A valve box rides on a robot's elbow. This part is its base: it joins the box to the elbow and carries what is inside and below.

Positions in mm from the box's centre, x forward, y left:
- Elbow pad, underneath: four M6 screws on a 70 square centred at (64, 0).
- Box wall: 1.5 sheet, 257 by 267 inside, corners of radius 12. It is screwed on with M4 at y ±90 behind and x ±90 on the right. Its lower edge ends flush with this part's underside. Three notches, 17 wide, rest on this part: behind at y ±106, in front at y −30.
- Valves, 0.6 kg: M4 at (−100, 73) and (−24, 73).
- Circuit board: M3 on 72 by 46, centred at (30, −88).
- Conduit clip: M5 at (−87, −61).
- Cable cover, hung below: M4 at (−72, ±85) and (−10, ±85).

Coolant mist; quick moves. 200 a year.

Nearly everything screws into this plate, some of it through the edge, and that fixes the thickness. An M4 thread in the edge of 8 mm plate keeps 2 mm of metal on either side. The same 8 mm gives the M4 threads in the face two diameters of length, of which the valves' screws use 5 mm and the cable cover's 6 mm. The plate also reaches some 190 mm back from the elbow pad's centre, where thin sheet would shake.

I use 6061-T6 to keep weight off the elbow. The laser cuts the outline, and a jig places the holes. No pocket is milled.

The plate bears on the back and right walls, where the screws pull. At the front and left it has 1.2 mm of play, which takes up the error of a rolled and welded wall. Three ears, 16 mm wide, reach out flush with the wall's outside and carry it in its notches. The plate is powder-coated.

Left empty, the play would be a slot 1.2 mm wide and about half a metre long, open from below, and coolant mist would get through it to the circuit board. So once the wall is screwed on, the joint between wall and plate is filled from below, all round and ears included, with an oil-resistant silicone sealant. It is a neutral-curing one, which gives off no acid that could corrode the board. Whoever takes the wall off has to cut the sealant, and fills the joint afresh afterwards.

The part in build123d (millimetres):

```python
"""Box floor."""

import math
from dataclasses import dataclass
from build123d import *

UP = (0, 0, 1)
LEFT = (0, 1, 0)
RIGHT = (0, -1, 0)
FRONT = (1, 0, 0)
BACK = (-1, 0, 0)
PITCHES = {3: 0.5, 4: 0.7, 5: 0.8, 6: 1, 8: 1.25, 10: 1.5, 12: 1.75, 16: 2, 25: 1.5, 32: 1.5}  # the last two are conduit threads
CLEARANCE = {3: 3.4, 4: 4.5, 5: 5.5, 6: 6.6, 8: 9, 10: 11, 12: 13.5, 16: 18}
COUNTERBORE = {4: 8, 5: 10, 6: 11, 8: 15, 10: 18, 12: 20, 16: 32}


def on(way, x=0, y=0, z=0, side=None):
    """The plane through a point that looks the given way."""
    return Plane((x, y, z), x_dir=side or (LEFT if way[0] else FRONT), z_dir=way)


def polar(radius, angle):
    return radius * math.cos(math.radians(angle)), radius * math.sin(math.radians(angle))


def ring(circle, count, start=0):
    return tuple(polar(circle / 2, start + 360 * k / count) for k in range(count))


def corners(length, width):
    return tuple((u * length / 2, v * width / 2) for u, v in ((1, 1), (-1, 1), (-1, -1), (1, -1)))


CENTRE = ((0, 0),)


def outline(*points):
    """A polygon; a third number rounds that corner."""
    with BuildSketch() as sketch:
        Polygon(*[p[:2] for p in points], align=None)
        for u, v, radius in (p for p in points if len(p) > 2):
            fillet(sketch.vertices().sort_by_distance((u, v, 0))[0], radius)
    return sketch.sketch


def oblong(u0, u1, v0, v1, radius):
    return outline((u0, v0, radius), (u1, v0, radius), (u1, v1, radius), (u0, v1, radius))


def spun(*points, at=Plane.XY):
    """A half section of (radius, z) points, revolved about the normal of a plane."""
    with BuildPart() as part:
        revolve(Plane.XZ * outline(*points), Axis.Z)
    return part.part.moved(at.location)


@dataclass(frozen=True)
class Holes:
    """Like holes under a face. kind: drill, ream or tap. sunk: height of the head's counterbore over the face."""

    face: Plane
    spots: tuple
    d: float
    depth: float
    kind: str = "drill"
    through: bool = True
    sink: float = 0
    sunk: float = 0
    above: float = 0  # how far cast or curved metal may stand over the face
    run_on: float = 1  # how far the drill goes past the reamer in a blind hole
    tip: float = 140  # the angle of the drill's point

    @property
    def drilled(self):
        """Diameter and full depth of the drill."""
        if self.kind == "tap":
            return round(self.d - PITCHES[self.d] + 0.01, 1), self.depth + 2.5 * PITCHES[self.d] * (not self.through)
        return self.d - 0.2 * (self.kind == "ream"), self.depth + self.run_on * (self.kind == "ream" and not self.through)

    def places(self):
        return [self.face.location * Pos(u, v) for u, v in self.spots]

    def tools(self):
        top, r, (core, deep) = self.sunk or self.above, self.d / 2, self.drilled
        mouth = [(self.sink / 2, top), (self.sink / 2, 0), (r, 0)] if self.sunk else [(r, top)]
        run_on = [(core / 2, -self.depth), (core / 2, -deep)] if deep > self.depth else []
        tip = 0 if self.through else core / 2 / math.tan(math.radians(self.tip / 2))
        tool = spun((0, top), *mouth, (r, -self.depth), *run_on, (0, -deep - tip))
        return [tool.moved(place) for place in self.places()]

    def threads(self):
        ends = [(tuple(p.position), tuple((p * Pos(0, 0, -self.depth)).position)) for p in self.places()]
        return [{"male": False, "d": self.d, "pitch": PITCHES[self.d], "from": a, "to": b} for a, b in ends]


def tapped(face, spots, m, depth, through=False, **more):
    return Holes(face, spots, m, depth, "tap", through, **more)


def clear(seat, spots, m, grip, sunk=0):
    """Clearance holes under the face on which the heads bear."""
    return Holes(seat, spots, CLEARANCE[m], grip, sink=COUNTERBORE[m] if sunk else 0, sunk=sunk)


def machine(*cuts):
    """Takes these features out of the piece that is being built."""
    for cut in cuts:
        add(cut.tools(), mode=Mode.SUBTRACT)


def fold(place, folds, t, r):
    """Adds bends and legs to the panel at this place in the piece that is being built."""
    for f in folds:
        edge = place * f.root() * Plane.YZ.location * outline((-f.width / 2, 0), (f.width / 2, 0), (f.width / 2, t), (-f.width / 2, t))
        hinge = Axis((0, 0, r + t) if f.up else (0, 0, -r), RIGHT if f.up else LEFT).located(place * f.root())
        revolve(edge, hinge, 90)
        panel = place * f.panel(t, r)
        extrude(panel * outline((0, -f.width / 2), (f.leg, -f.width / 2), (f.leg, f.width / 2), (0, f.width / 2)), t)
        fold(panel, f.folds, t, r)


BOX_SPOTS, BOX_AT = corners(70, 70), 80  # a 70 mm equipment pad
DUCT_HALF = 75
DUCT_SPOTS = tuple((x, y) for x in (-56, 6) for y in (-DUCT_HALF - 10, DUCT_HALF + 10))
THIN, FLOOR_THICK, FLOOR_PLAY = 1.5, 8, 1.2
BOX, BOX_OUT, BOX_CORNER = (260, 270, 198), 16, 12
WALL_SPOTS = ((-90, 0), (90, 0))  # the box's screws, at the back and on the right
WALL_SCREWS = (clear(on(BACK, -BOX[0] / 2, 0, FLOOR_THICK / 2), WALL_SPOTS, 4, THIN), clear(on(RIGHT, 0, -BOX[1] / 2, FLOOR_THICK / 2), WALL_SPOTS, 4, THIN))
EAR, EARS = 16, ((BACK, -106), (BACK, 106), (FRONT, -30))
SLACK = 106
SLACK_FROM = 215
BOX_CLIP_HOLE = tapped(on(UP, *polar(SLACK, SLACK_FROM), FLOOR_THICK, side=(*polar(1, SLACK_FROM + 90), 0)), CENTRE, 5, FLOOR_THICK, through=True)
VALVES_AT, VALVE_SPOTS = (-62, 73), ((-38, 0), (38, 0))
VALVE_BOARD, VALVE_BOARD_AT = (80, 54), (30, -88)
BOARD_EDGE = 4


def board_spots(size):
    """At the corners, and in the middle of a long board."""
    return corners(size[0] - 2 * BOARD_EDGE, size[1] - 2 * BOARD_EDGE) + ring(size[1] - 2 * BOARD_EDGE, 2, 90) * (size[0] > 100)


FLOOR_SCREWS = clear(on(UP, BOX_AT - BOX_OUT, 0, FLOOR_THICK), BOX_SPOTS, 6, FLOOR_THICK)
FLOOR_POSTS = tapped(on(UP, *VALVE_BOARD_AT, FLOOR_THICK), board_spots(VALVE_BOARD), 3, FLOOR_THICK, through=True)
FLOOR_CUTS = (FLOOR_SCREWS, FLOOR_POSTS, tapped(on(UP, -BOX_OUT, 0, FLOOR_THICK), DUCT_SPOTS, 4, FLOOR_THICK, through=True),
              tapped(on(UP, *VALVES_AT, FLOOR_THICK), VALVE_SPOTS, 4, FLOOR_THICK, through=True), BOX_CLIP_HOLE,
              *(tapped(h.face.offset(-THIN), h.spots, 4, 9) for h in WALL_SCREWS))


def floor_outline():
    """It bears on the box's back and right walls, where the screws are, and has its play at the other two. Sealant fills the joint all round."""
    x, y = (size / 2 - THIN for size in BOX[:2])
    with BuildSketch() as floor:
        add(oblong(-x, x - FLOOR_PLAY, -y, y - FLOOR_PLAY, BOX_CORNER + 2))
        with Locations(*((toward[0] * (BOX[0] / 2 - 4), y) for toward, y in EARS)):
            Rectangle(8, EAR)
    return floor.sketch


panel = Plane.XY
sketch = floor_outline()
t = FLOOR_THICK
r = 0
folds = ()
cuts = FLOOR_CUTS

with BuildPart() as sheet:
    extrude(panel * sketch, t)
    fold(panel.location, folds, t, r)
    machine(*cuts)

result = sheet.part
```
